An empty server cabinet carries a heavy door on its back, hinged on the left as seen from behind, and tips over when that door is open. This part keeps it standing at a tilt of 10 degrees.

Datum: centre of the cabinet's base, x to the right, y to the front.
- Mass at least 85 kg, with its centre at least 50 mm to the right.
- Hangs under a flat 2 mm base on four M8 x 16 screws from above, at x = ±265, y = ±305.
- Room under the base: x ±298, y ±488, and 35 mm of height down to the base's lower edge, which is 44 mm above the floor.
- Castors swivel within 60 mm of x = ±232, y = ±407. Their mounting plates fill the corners beyond x = 205, y = 380.
- Dry indoor room; the cabinet is rolled over door sills.
- 1,000 a year.

The height is short, so the weight has to come from area and a dense, plain material. I use 35 mm S235 plate, profile-cut, drilled, tapped and powder coated.

The main field is 570 x 670 mm, which ends 12 mm short of the castors' circles. To move the weight right, I cut a bay 160 mm deep and 550 mm long out of the left edge. I also add a bar from x = 0 to 160 that runs 950 mm between the castors. The area is 381,900 + 44,800 − 88,000 = 338,700 mm², so the mass is 93 kg, and the centre lies 64 mm to the right.

The bay leaves two arms 60 mm wide, with the left screws on their centrelines. The M8 holes are blind, 18 mm deep, so a 16 mm screw through the base can't bottom. All corners are rounded to 10 mm, which suits the cutting.

With four symmetrical screws the plate would also fit when it is turned half round. Its centre would then lie 64 mm to the left, on the hinges' side, where it must not be. So I put the front right hole at x = 245, y = 305, in place of the brief's x = 265. Once the base's hole matches, two of the plate's four holes miss the base's by 20 mm if the plate is turned.

I ask the base's designer to move the base's hole at x = 265, y = 305 to x = 245 too, and to give the base's welding jig a pin for that hole. The base's hole must move before either part is made: on the base as it stands, only three of the four screws go in, and they do so either way round. Without the pin the base, which is otherwise symmetrical too, could be welded in turned half round, and the plate would then fit only the wrong way.

The model, in CadQuery:

```python
"""Ballast. Hangs under the base, with most of its weight on the side away from the hinges. z = 0 is its underside; its top, at z = 35, meets the base"""

import cadquery as cq

BALLAST, BALLAST_BAY, BALLAST_BAR, BALLAST_SCREWS = (570, 670, 35), (160, 550), (160, 950), [(-265, -305), (265, -305), (-265, 305), (245, 305)] # offsets the open door of an empty cabinet

bar = cq.Workplane("XY").box(*BALLAST_BAR, BALLAST[2], centered=(False, True, False))
bay = (
    cq.Workplane("XY", origin=(-BALLAST[0] / 2, 0, 0))
    .rect(2 * BALLAST_BAY[0], BALLAST_BAY[1])
    .extrude(BALLAST[2])
)

ballast = (
    cq.Workplane("XY")
    .box(*BALLAST, centered=(True, True, False))
    .union(bar)
    .cut(bay)
    .edges("|Z")
    .fillet(10)
    .faces(">Z")
    .workplane(origin=(0, 0, 0))
    .pushPoints(BALLAST_SCREWS)  # the front right one is 20 further in, so that the plate fits one way only
    .hole(8, 18)
)

result = ballast
```
